- Leads two corrugated conduits into a robot's hollow upper arm and holds their ends. One is used at each end of the arm, 3,000 a year.
- Datum: middle of four M4 threads at (±31, ±28) mm, on a flat seat; v is the second number.
- Seat: u = ±39, v = −49 to 57. Opening in it: u = ±20, v = −42 to 22. At the elbow, part of the seat beyond v = 35 is a screwed lid, flush with the casting.
- The conduits leave toward +v, side by side at u = ±9.5, with their axes 12.5 mm above the seat. They are 18 mm over the ribs and 15 mm in the grooves.
- A welding cable's clip must be carried 25 mm above the seat, over the thread at (31, 28) on one hood and (−31, 28) on the other.
- Allow 50 N of pull on each conduit and on the clip.
- Spatter; must not keep burning.

A smooth hood with built-in cable retention needs several features in one piece, and 3,000 a year pays for a mould. PC-ABS V0 is tough and self-extinguishing.

The dome is 26 mm high with a 3 mm wall, which leaves 1.5 mm above the conduits. It is open at the +v end. Some 10 mm inside this mouth stands a comb, a web about 2.2 mm thick with two notches 15 mm wide. Each notch drops into a conduit's groove, so a pull ends at the hood and not at the wires.

The flange is 76 × 104 mm. Two posts of 10 mm diameter rise 25 mm over the threads at v = 28, and ribs tie them to the dome. Either post can carry the clip, so one mould serves both ends of the arm. The dome has 4° of draft and the posts 1°, and all hollows open toward the seat.

CAD program (CadQuery, mm):

```python
"""Conduit hood."""

import math
import cadquery as cq


def inset(start, end, draft):
    return abs(end - start) * math.tan(math.radians(draft))


def oblong(u0, u1, v0, v1, r, start, end, draft=0):
    """A block with round corners, from start to end, with draft."""
    by = inset(start, end, draft)
    near = cq.Sketch().rect(u1 - u0, v1 - v0).vertices().fillet(r)
    far = cq.Sketch().rect(u1 - u0 - 2 * by, v1 - v0 - 2 * by).vertices().fillet(r - by)
    return (
        cq.Workplane("XY", origin=((u0 + u1) / 2, (v0 + v1) / 2, start))
        .placeSketch(near, far.moved(cq.Location(cq.Vector(0, 0, end - start))))
        .loft(ruled=True)
    )


def disc(d, at, start, end, draft):
    """A round post from start to end, with draft."""
    by = inset(start, end, draft)
    return (
        cq.Workplane("XY", origin=(*at, start))
        .circle(d / 2)
        .workplane(offset=end - start)
        .circle(d / 2 - by)
        .loft(ruled=True)
    )


def rib(u0, u1, v, r, start, end, draft):
    """A rib with round ends about u0 and u1, from start to end, with draft."""
    by = inset(start, end, draft)
    length = abs(u1 - u0) + 2 * r
    return (
        cq.Workplane("XY", origin=((u0 + u1) / 2, v, start))
        .slot2D(length, 2 * r)
        .workplane(offset=end - start)
        .slot2D(length - 2 * by, 2 * (r - by))
        .loft(ruled=True)
    )


HOOD_SCREWS = [(u, v) for u in (-31, 31) for v in (-28, 28)]
RIB_ROOT = 0.6
HOOD_WALL, HOOD_HEIGHT = 3, 26
HOOD_CORNER = HOOD_WALL / 2  # between wall and flange
CONDUIT_ROOT = 15
CONDUIT_LANES = (9.5, -9.5)
HOOD_MOUTH = (39, 12.5)
HOOD_POSTS = [p for p in HOOD_SCREWS if p[1] > 0]


def conduit_hood_outer():
    flange = oblong(-38, 38, -48, 56, 10, 0, HOOD_WALL, 4)
    wall_root = cq.selectors.BoxSelector(
        (-26, -47, HOOD_WALL - 0.1), (26, 55, HOOD_WALL + 0.1), boundingbox=True
    )
    hood = (
        oblong(-25, 25, -46, 54, 14, 0, HOOD_HEIGHT, 4)
        .faces(">Z").edges().fillet(9)
        .union(flange)
        .edges(wall_root).fillet(HOOD_CORNER)
    )

    # rounds the rim
    hood = hood.cut(
        oblong(-39, 39, -49, 57, 11, 0, HOOD_WALL).cut(flange.faces(">Z").edges().fillet(1.5))
    )

    for p in HOOD_POSTS:
        hood = hood.union(disc(10, p, 1, HOOD_HEIGHT - 1, 1))
    left_root, right_root = [
        cq.selectors.BoxSelector(
            (u - 5.5, v - 5.5, HOOD_WALL - 0.1), (u + 5.5, v + 5.5, HOOD_WALL + 0.1), boundingbox=True
        )
        for u, v in HOOD_POSTS
    ]
    hood = hood.edges(left_root + right_root).fillet(RIB_ROOT)

    for u, v in HOOD_POSTS:
        hood = hood.union(rib(u, u * 0.6, v, 1.3, 1, HOOD_HEIGHT - 2, 0.6))
    return hood


def conduit_hood_room():
    """A comb across the mouth locks in a corrugation of each conduit."""
    v, height = HOOD_MOUTH
    inside = (
        oblong(-22, 22, -43, 80, 11, 0, HOOD_HEIGHT - HOOD_WALL, 4)
        .faces(">Z").edges().fillet(6)
    )
    room = (
        inside.cut(rib(-26, 26, v, 1.25, HOOD_HEIGHT, -1, 0.6))
        .edges(cq.selectors.BoxSelector((-23, v - 2, 0.1), (23, v + 2, HOOD_HEIGHT)))
        .fillet(RIB_ROOT)
    )

    # each notch widens slightly towards the open side
    top, bottom = CONDUIT_ROOT / 2, CONDUIT_ROOT / 2 + 0.3
    lean = math.asin((bottom - top) / (height + 8))
    c, s = math.cos(lean), math.sin(lean)
    notch = (
        cq.Workplane("XZ", origin=(0, v + 5, 0))
        .moveTo(bottom * c, -8 + bottom * s)
        .lineTo(top * c, height + top * s)
        .threePointArc((0, height + top), (-top * c, height + top * s))
        .lineTo(-bottom * c, -8 + bottom * s)
        .close()
        .extrude(10)
    )
    for u in CONDUIT_LANES:
        room = room.union(notch.translate((u, 0, 0)).intersect(inside))
    return room


hood = conduit_hood_outer().cut(conduit_hood_room())
for p in HOOD_SCREWS:
    hood = hood.cut(disc(5, p, 0, HOOD_HEIGHT, 0.6))

result = hood
```
